- Encloses the drives on a robot's outer arm. The robot works behind a guard; hands may touch the cover when it stands still.
- Datum: elbow axis and the cover's rim, z = 0, which lies 0.4 mm above the frame's; x runs toward the tool shaft.
- Rim: a smooth outline from x = −56 to 330 mm, 140 mm wide at most.
- Inside: a 60 mm square motor on the elbow axis up to z = 69; two 40 mm motors near (91, 29) and (89, −30) up to z = 103.
- Connection panel, stepped at z = 142, 130 and 111, reached from above; M4 screws at (16, ±27), (92, ±35) and (176, ±35).
- Tool shaft at x = 275: a 40 mm collar on it dives to z = 69.
- Four threaded blocks, 12 mm high with 20 mm wide dovetail feet, are bonded inside the rim over (9, ±54.5) and (235, ±56.5).
- Lifts off upward. Indoor use. 1,500 a year.

A curved shell with screw seats and an exact rim, 1,500 times a year, calls for a mould. I choose ABS with a 2.5 mm wall: it is tough enough for knocks, and the blocks can be solvent-welded to it.

The walls lean inward as they rise, so shell and core part straight upward. Bosses for the rim screws would stand under the leaning wall and need tall moving cores. Instead, pairs of upright ribs form dovetail slots for the four blocks, with a step that sets their height. The ribs have draft and run out in the wall.

The top falls in a shallow curve toward the shaft, where a turret about 50 mm wide rises to z = 121. Its 42 mm opening lets the 40 mm collar dive in with 1 mm all round. The collar would crush a finger on this edge: the guard keeps hands away while the robot runs, and whoever releases the shaft's brake must hold the shaft at its tool end, under the arm, never between collar and turret, and keep fingers off the opening.

The panel's opening follows its three steps. Six seats in its rim take the M4 heads and press the cover onto the panel.

The model, in CadQuery:

```python
"""Cover. Heights count from the floor under the robot: the brief's z = 0, the cover's rim, lies at SEAM = 288."""

import math
import cadquery as cq

OUTER_ARM = 275
DRAFT = math.tan(math.radians(1.5))
CLEAR = {3: 3.4, 4: 4.5, 5: 5.5, 6: 6.6, 8: 9}
SEAM = 288
STATIONS = [(330, 0, 269, 301, 0, 24), (326, 21, 269, 301, 0, 24), (314, 39, 268, 302, 0, 22), (297, 50.5, 266, 304, 0, 18), (275, 57, 264, 309, 0, 14), (240, 62.5, 261, 322, 0, 12), (205, 66.5, 259, 342, 0.1, 12),
            (168, 69, 257, 362, 1.2, 12), (126, 70, 256, 373, 1.6, 12), (80, 68.5, 256, 379, 1.6, 12), (35, 64.5, 256, 383, 1.6, 11), (0, 59.5, 257, 385, 1.6, 10), (-24, 52, 259, 386, 1.4, 8), (-43, 38, 261, 387, 1, 7), (-53, 20, 262, 387, 0.5, 7), (-56, 0, 262, 387, 0.3, 7)]
COVER_TOP, COVER_CREST, COVER_FALL, COVER_CROWN, COVER_WALL = 435, 5, 0.00095, 0.0012, 2.5
COVER_LEAN = (0.02, 0.00045)
TURRET_R, TURRET_STEP, TURRET_TOP, TURRET_NECK_R, TURRET_BLEND = 26.5, 394, 409, 25, 14
POCKETS = [(x, side * y) for x, y in ((9, 54.5), (235, 56.5)) for side in (1, -1)]
LUG_HIGH = 12
LUG_BACK = 4
LUG_ANGLES = (99.5, -99.5, 82.8, -82.8)
LUG_FOOT, LUG_PLAY = [(LUG_BACK + 1, 10), (3, 10), (1.4, 8.4)], 0.05  # half of a lug's dovetail
RAIL_AT, RAIL_THICK, RAIL_HIGH, RAIL_DRAFT = (1.2, 10.2), 2, 80, 0.5  # the ribs that hold it, and run out in the leaning wall
COLLAR_D = 40
SHEET, BEND_R = 2, 2
PANEL_LEVELS = (430, 418, 399)
PANEL_RISERS = (25.5, 107)
OPENING = [(178, 37), (96, 37), (25, 31.5), (-15, 25), (-27.5, 9)]  # half
PANEL_SCREWS = [(x, side * y, level, seat) for x, y, level, seat in ((16, 27, 0, 433), (92, 35, 1, 425), (176, 35, 2, 404)) for side in (1, -1)]


def polar(r, angle, about=(0, 0)):
    return about[0] + r * math.cos(math.radians(angle)), about[1] + r * math.sin(math.radians(angle))


def inward(plan, k, depth):
    """Point k of a half outline, moved inward by depth."""
    full = [(plan[1][0], -plan[1][1]), *plan, (plan[-2][0], -plan[-2][1])]
    a, b, c = (cq.Vector(*p[:2]) for p in full[k:k + 3])
    along = ((b - a).normalized() * (c - b).Length + (c - b).normalized() * (b - a).Length).normalized()
    return b.x - along.y * depth, b.y + along.x * depth


def ring(plan, half):
    """A closed smooth curve through one point for each station of the plan and through their mirror images, as cubic spans."""
    both = lambda points: [*points[::-1], *((p[0], -p[1], *p[2:]) for p in points[1:])]
    flat, points = both([p[:2] for p in plan]), [cq.Vector(p) for p in both([p.toTuple() for p in half])]
    steps = [0.0]
    for a, b in zip(flat, flat[1:]):
        steps.append(steps[-1] + math.dist(a, b))
    curve = cq.Edge.makeSpline(points[:-1], periodic=True, parameters=steps)._geomAdaptor()
    ways = [cq.Vector(curve.DN(step, 1)) / 3 for step in steps]
    return [[points[k], points[k] + ways[k] * (steps[k + 1] - steps[k]), points[k + 1] - ways[k + 1] * (steps[k + 1] - steps[k]), points[k + 1]] for k in range(len(points) - 1)]


def patch(rows):
    """A face between two cubic spans (straight), or through a third one halfway (curved)."""
    face = cq.Face.makeRuledSurface(cq.Edge.makeBezier(list(rows[0])), cq.Edge.makeBezier(list(rows[-1])))
    if len(rows) == 2:
        return face
    surface = face._geomAdaptor()
    surface.IncreaseDegree(3, 2)
    for k, (a, m, b) in enumerate(zip(*rows), 1):
        surface.SetPole(k, 2, (m * 2 - (a + b) / 2).toPnt())
    return face.trim(surface.UKnot(1), surface.UKnot(2), surface.VKnot(1), surface.VKnot(2))


def skin(plan, sections, bands):
    """A solid through one section for each station of the plan. A band takes two points of each section (straight) or three (curved); the first and last rings are flat."""
    rings = [ring(plan, level) for level in zip(*sections)]
    faces = [cq.Face.makeFromWires(cq.Wire.assembleEdges([cq.Edge.makeBezier(span) for span in end])) for end in (rings[0], rings[-1])]
    first = 0
    for count in bands:
        faces += [patch(rows) for rows in zip(*rings[first:first + count])]
        first += count - 1
    return cq.Solid.makeSolid(cq.Shell.makeShell(faces)).fix()


def boss(x, y, low, top, r):
    """A cast or moulded boss of radius r at its top."""
    return cq.Solid.makeCone(r + DRAFT * abs(top - low), r, abs(top - low), cq.Vector(x, y, low), cq.Vector(0, 0, top - low))


def mirrored(half):
    return [*half, *((x, -y) for x, y in half[::-1])]


SHAFT_AT = (OUTER_ARM, 0)


def cover_top(x, y):
    return COVER_TOP - COVER_FALL * (x - COVER_CREST) ** 2 - COVER_CROWN * y * y


def cover_lean(z):
    return COVER_LEAN[0] * (z - SEAM) + COVER_LEAN[1] * (z - SEAM) ** 2


def cover_section(k, wall, low):
    """Points up one station of the cover: flank, crease, upper flank, shoulder and top."""
    _, _, _, crease, ledge, shoulder = STATIONS[k]
    top = lambda x, y: cover_top(x, y) - wall * math.hypot(1, 2 * COVER_FALL * (x - COVER_CREST))
    flank = lambda z, more: cq.Vector(*inward(STATIONS, k, wall + cover_lean(z) + more), z)
    corner = flank(SEAM, ledge)
    for _ in range(6):
        corner = flank(top(corner.x, corner.y), ledge)
    shoulder -= wall / 2
    start, end = flank(corner.z - shoulder, ledge), inward(STATIONS, k, wall + cover_lean(corner.z) + ledge + shoulder)
    end = cq.Vector(*end, top(*end))
    middle = cq.Vector(OUTER_ARM / 4, 0, 0)
    half, last = (middle + (end - middle) * share for share in (0.55, 0.1))
    return [flank(low, 0), flank((low + crease - 2) / 2, 0), flank(crease - 2, 0), flank(crease + 2, ledge), flank((crease + 2 + start.z) / 2, ledge), start, (start + end) / 4 + corner / 2, end,
            cq.Vector(half.x, half.y, top(half.x, half.y)), cq.Vector(last.x, last.y, top(middle.x, 0) - 2 * COVER_FALL * (middle.x - COVER_CREST) * (last.x - middle.x))]


def turret(hood, wall):
    """The turret round the shaft, flaring into the hood."""
    angles, sections = range(0, 181, 30), []
    radius = lambda z: TURRET_R - wall + DRAFT * (TURRET_STEP - z)
    for angle in angles:
        spot = lambda r, z: cq.Vector(*polar(r, angle, SHAFT_AT), z)
        on_hood = lambda r: spot(r, max(v.Z for v in cq.Edge.makeLine(spot(r, 0), spot(r, 500)).intersect(hood).Vertices()))
        corner = on_hood(radius(cover_top(*polar(TURRET_R, angle, SHAFT_AT))))
        foot, neck = on_hood(radius(corner.z) + TURRET_BLEND) - cq.Vector(0, 0, 1), spot(radius(corner.z + TURRET_BLEND), corner.z + TURRET_BLEND)
        sections.append([spot(TURRET_R / 2, SEAM + 30), foot, (foot + neck) / 4 + corner / 2, neck, spot(radius(TURRET_STEP - wall), TURRET_STEP - wall)])
    return skin([polar(TURRET_R, angle) for angle in angles], sections, (2, 3, 2))


def cover_body(wall=0, low=SEAM):
    """The cover as one solid or, with a wall, the room inside it."""
    hood = skin(STATIONS, [cover_section(k, wall, low) for k in range(len(STATIONS))], (3, 2, 3, 3, 3))
    return (
        cq.Workplane(obj=hood)
        .union(turret(hood, wall))
        .union(boss(OUTER_ARM, 0, TURRET_STEP - 6, TURRET_TOP - wall, TURRET_NECK_R - 0.3 - wall))
    )


def over_panel():
    """All that lies over the panel's three levels."""
    (z0, z1, z2), (x0, x1) = PANEL_LEVELS, (x + SHEET / 2 + BEND_R + 0.3 for x in PANEL_RISERS)
    return (
        cq.Workplane("XZ")
        .polyline([(-60, z0), (x0, z0), (x0 + 0.6, z1), (x1, z1), (x1 + 0.9, z2), (220, z2), (220, 450), (-60, 450)])
        .close()
        .extrude(120, both=True)
    )


def funnel(grow):
    """The drafted opening over the panel, grown by a wall."""
    low, top = PANEL_LEVELS[2] - 2, COVER_TOP + 4
    face = cq.Face.makeFromWires(cq.Wire.makePolygon([cq.Vector(x, y, top) for x, y in mirrored(OPENING)], close=True))
    outline = face.fillet2D(12, face.Vertices()).outerWire()
    return (
        cq.Workplane("XY", origin=(0, 0, top))
        .newObject(outline.offset2D(grow + DRAFT * (top - low)))
        .toPending()
        .extrude(low - top, taper=1.5)
    )


def cover_plugs():
    """What the cavity's steel takes out of the cover: the panel's opening, and the seats and holes of its screws."""
    opening = funnel(0).intersect(over_panel())
    for x, y, level, top in PANEL_SCREWS:
        opening = opening.cut(boss(x, y, PANEL_LEVELS[level] - 1, top, 5.2))
    seats = [boss(x, y, top + 10, top, 4.4) for x, y, _, top in PANEL_SCREWS]
    holes = [boss(x, y, top + 1, PANEL_LEVELS[level] - 0.5, CLEAR[4] / 2) for x, y, level, top in PANEL_SCREWS]
    return [opening, *seats, *holes]


def lug_seat():
    """Two ribs inside the cover's rim. Their lowest part is a dovetail that centres a lug and holds it to the wall, and a step over it sets the lug's height."""
    grow = RAIL_HIGH * math.tan(math.radians(RAIL_DRAFT))
    dovetail = (
        cq.Workplane("XY")
        .polyline(mirrored(LUG_FOOT))
        .close()
        .offset2D(LUG_PLAY, "intersection")
        .extrude(LUG_HIGH, taper=1.5)
    )
    return (
        cq.Workplane("XY", origin=(0, 0, RAIL_HIGH))
        .pushPoints(mirrored([(RAIL_AT[0] - grow + LUG_BACK, RAIL_AT[1])]))
        .rect(2 * LUG_BACK, RAIL_THICK + 2 * grow)
        .extrude(-RAIL_HIGH, taper=RAIL_DRAFT)
        .cut(dovetail)
    )


def cover_room(low=SEAM - 2):
    """The hollow of the cover, round the opening's rim and the lugs' seats."""
    rim = funnel(COVER_WALL)
    for x, y, level, top in PANEL_SCREWS:
        rim = rim.union(boss(x, y, top + 8, PANEL_LEVELS[level] - 1, 6.8))
    rim = rim.intersect(over_panel())
    room = cover_body(COVER_WALL, low).union(boss(*SHAFT_AT, TURRET_TOP - 4, TURRET_TOP + 1, COLLAR_D / 2 + 1)).cut(rim)
    seat = lug_seat()
    for (x, y), angle in zip(POCKETS, LUG_ANGLES):
        room = room.cut(seat.rotate((0, 0, 0), (0, 0, 1), angle).translate((x, y, SEAM)))
    return room


cover = cover_body().cut(cover_room())
for plug in cover_plugs():
    cover = cover.cut(plug)

result = cover
```
